Grease must stay in a joint's gears and out of the motor behind them, also while the motor is off for repair, at up to 100 °C. The part that does this sits on the rear end of a steel ring gear, 44 mm outside (±0.0125) and free for 9.6 mm of its length inside a 52.5 mm housing; measured forwards from that end, turning pin heads on a 12 mm radius come down to 0.3 mm and planets to 0.7 mm, while the motor's 49 mm rotor disc turns at -1 mm. The disc's 13 mm nose reaches forward to 0.3 mm, up to 0.18 mm off centre, and the 9.3 mm sun on it must draw out rearwards; 2,000 a year.

There is 1 mm between ring gear and rotor disc, so the floor is 0.5 mm thick and leaves 0.5 mm of air. I turn the cover from 6061, with seat and centre hole in one chucking so that they run true.

A rim 3 mm long grips the ring gear with a bore of 43.93 mm, nominally 0.07 mm tight. With ±0.0125 mm on each piece at least 0.045 mm remains. From 20 to 100 °C aluminium outgrows steel by about 12e-6 × 44 × 80 = 0.042 mm, so the grip just survives the heat without screws or glue.

The hole is 13.6 mm: a 0.3 mm gap seal round the nose, more than its 0.18 mm of eccentricity, and wide enough for the sun. A dam round the hole, 15 mm across and 0.3 mm high, holds back oil when the joint stands with its output up.

CAD program (build123d, mm):

```python
"""Gear cover. z = 0 is the floor, which bears on the ring gear's end.

Names that end in _Z count from a plane 19.4 mm behind that end.
"""

from build123d import *

EDGE = 0.2  # broken edges
LEAD_IN = 0.3  # chamfer on seats and spigots
PRESS = 0.02  # interference of pressed seats
SLIP = 0.02  # play of pilots and bonded bearing rings
OUTPUT_BEARING = (35, 44, 5)  # the joint's output bearing, 6707-2RS: bore, outside, width; the ring gear's outside follows from it
HOUSING_SEAT_D = OUTPUT_BEARING[1] + SLIP
DISC_Z = 17.4
DISC_T = 1
HUB_D = 13
NOSE_L = 1.3
SHAFT_TOP_Z = DISC_Z + DISC_T + NOSE_L
RING_Z, RING_D = 19.4, HOUSING_SEAT_D - SLIP
COVER_D, COVER_T, COVER_L = 45.6, 0.5, 3
COVER_BORE = RING_D - 3.5 * PRESS  # still tight at 100 C
COVER_HOLE_D = HUB_D + 0.6  # a gap seal round the rotor disc's nose, clear of their 0.18 of eccentricity at worst
DAM_D, DAM_H = 15, SHAFT_TOP_Z - RING_Z  # a rim round the hole holds back oil when the output is up


def half_section(*corners):
    """The sketch of a turned piece, from (diameter, z) or (diameter, z, chamfer)."""
    points = []
    for before, here, after in zip(corners[-1:] + corners[:-1], corners, corners[1:] + corners[:1]):
        corner = Vector(here[0] / 2, here[1])
        if len(here) == 2:
            points.append(corner)
        else:
            points += [corner + (Vector(d / 2, z) - corner).normalized() * here[2] for d, z, *_ in (before, after)]
    with BuildSketch(Plane.XZ) as section:
        with BuildLine():
            Polyline(*points, close=True)
        make_face()
    return section.sketch


with BuildPart() as cover:
    revolve(half_section((COVER_HOLE_D, -COVER_T, LEAD_IN), (COVER_D, -COVER_T, EDGE), (COVER_D, COVER_L), (COVER_BORE, COVER_L, LEAD_IN),
                         (COVER_BORE, 0), (DAM_D, 0), (DAM_D, DAM_H), (COVER_HOLE_D, DAM_H)), Axis.Z)

result = cover.part
```
